Bottles leave a robot cell on a sloping belt, through an opening in the wall. This part stops a person reaching in along the belt.

- ISO 13857 asks for 850 mm of reach where an opening is 120 mm high or less.
- Datum: the roller line, from the foot of the slope. The belt's top is 32 mm above it.
- Guides stand on both sides, 342.4 mm over their outer faces and 143 mm high. They have M5 threads in their outer faces, 127 mm above the line, 290 and 1,050 mm up the slope.
- The wall crosses the guides' top edge 1,101 mm up the slope. Its opening leaves 151 mm above the line.
- A cabinet post stands beside one guide, 8.8 mm from its outer face. At the threads' height it spans 998 to 1,091 mm up the slope.
- Bottles are up to 90 mm across.
- It comes off for clearing jams.
- The press brake folds up to 1,250 mm.
- Quantity: 60 a year.

The reach distance settles the length. The cover runs from 230 to 1,110 mm up the slope, so 871 mm lies inside the wall against the 850 required. Its underside is 145 mm above the roller line. That leaves 113 mm over the belt, inside the 120 mm limit and clear of a 90 mm bottle.

It is one channel of 1.21 mm 304 sheet, laser-cut and folded twice. At 880 mm it fits the brake. The flanges come down outside the guides and lap them by 28 mm, so no gap opens at the edge and the bottles meet no step. The top face, at 146 mm, passes under the wall's opening with 5 mm to spare.

Four 5.5 mm holes take M5 screws from the sides. With those out, the cover slides 5 mm down the slope, clear of the wall's edge, and lifts off to clear a jam.

The lower pair of holes is 290 mm up the slope and the upper pair 950 mm, which is 48 mm short of the post. At 1,050 mm, where the guides have their upper threads, the screw on the post's side couldn't come out: it would have 7.6 mm between flange and post, and an M5 x 12 screw is 14.8 mm long with its head. So I ask the guides' designer to move the upper thread in each guide from 1,050 to 950 mm. The cover fits only guides with that change.

The model, in build123d:

```python
"""Return cover."""

from functools import cache
from build123d import *

SKIN = 1.21
CLEAR = {4: 4.5, 5: 5.5, 6: 6.6, 8: 9, 10: 11, 12: 13.5}
Y = Vector(0, 1, 0)
Z = Vector(0, 0, 1)
UPWARD = (Align.CENTER, Align.CENTER, Align.MIN)
NARROW = 340
RETURN_GUIDE = 143
COVER_RUN, COVER_LAP, COVER_SCREWS = (230, 1110), 28, (-380, 280)  # along the incline, inside the cabinet; screws from the cover's middle, the upper ones short of the cabinet's post


def facing(at, way, across=None):
    """A place whose z axis points along way, and its x axis along across."""
    return Plane(Vector(at), x_dir=across, z_dir=way).location


def rods(d, length, way, spots, mode=Mode.ADD):
    """Round bosses that start at the spots and run along way."""
    with Locations(*[facing(spot, way) for spot in spots]):
        Cylinder(d / 2, length, align=UPWARD, mode=mode)


def holes(d, depth, way, spots):
    rods(d, depth, way, spots, Mode.SUBTRACT)


def outline(points, plane=Plane.XY):
    """A closed sketch through (u, v) points; a third number rounds that corner."""
    with BuildSketch(plane) as sketch:
        turn = sum(a[0] * b[1] - b[0] * a[1] for a, b in zip(points, [*points[1:], points[0]]))
        Polygon(*[tuple(point)[:2] for point in points[::1 if turn > 0 else -1]], align=None)
        for point in points:
            if len(point) > 2 and point[2]:
                fillet(sketch.vertices().sort_by_distance((point[0], point[1], 0))[0], point[2])
    return sketch.sketch


def folded(points, gauge, plane=Plane.XY):
    """The section of a folded sheet: one face runs through the points, the metal lies to their left, inside radii are one gauge."""
    path = [Vector(*point) for point in points]
    ways = [(b - a).normalized() for a, b in zip(path, path[1:])]
    near, far = [], []
    for point, before, after in zip(path, [ways[0], *ways], [*ways, ways[-1]]):
        other = point + Z.cross(before + after) * gauge / (1 + before.dot(after))
        turn = before.cross(after).Z
        radii = (0, 0) if abs(turn) < 1e-6 else (2 * gauge, gauge) if turn > 0 else (gauge, 2 * gauge)
        near.append((point.X, point.Y, radii[0]))
        far.append((other.X, other.Y, radii[1]))
    return outline(near + far[::-1], plane)


@cache
def make_return_cover():
    """Makes a tunnel of the incline, longer than an arm, inside the cabinet's wall.

    x runs up the slope from the cover's middle, 670 mm from the slope's foot; z stands square to the belt, from the roller line.
    """
    half, top = NARROW / 2 + 2 * SKIN, RETURN_GUIDE + 2 + SKIN
    with BuildPart() as cover:
        extrude(folded([(half, RETURN_GUIDE - COVER_LAP), (half, top), (-half, top), (-half, RETURN_GUIDE - COVER_LAP)], SKIN, Plane.YZ), (COVER_RUN[1] - COVER_RUN[0]) / 2, both=True)
        holes(CLEAR[5], 2 * half, Y, [(x, -half, RETURN_GUIDE - COVER_LAP / 2 - 2) for x in COVER_SCREWS])
    return cover.part


result = make_return_cover()
```
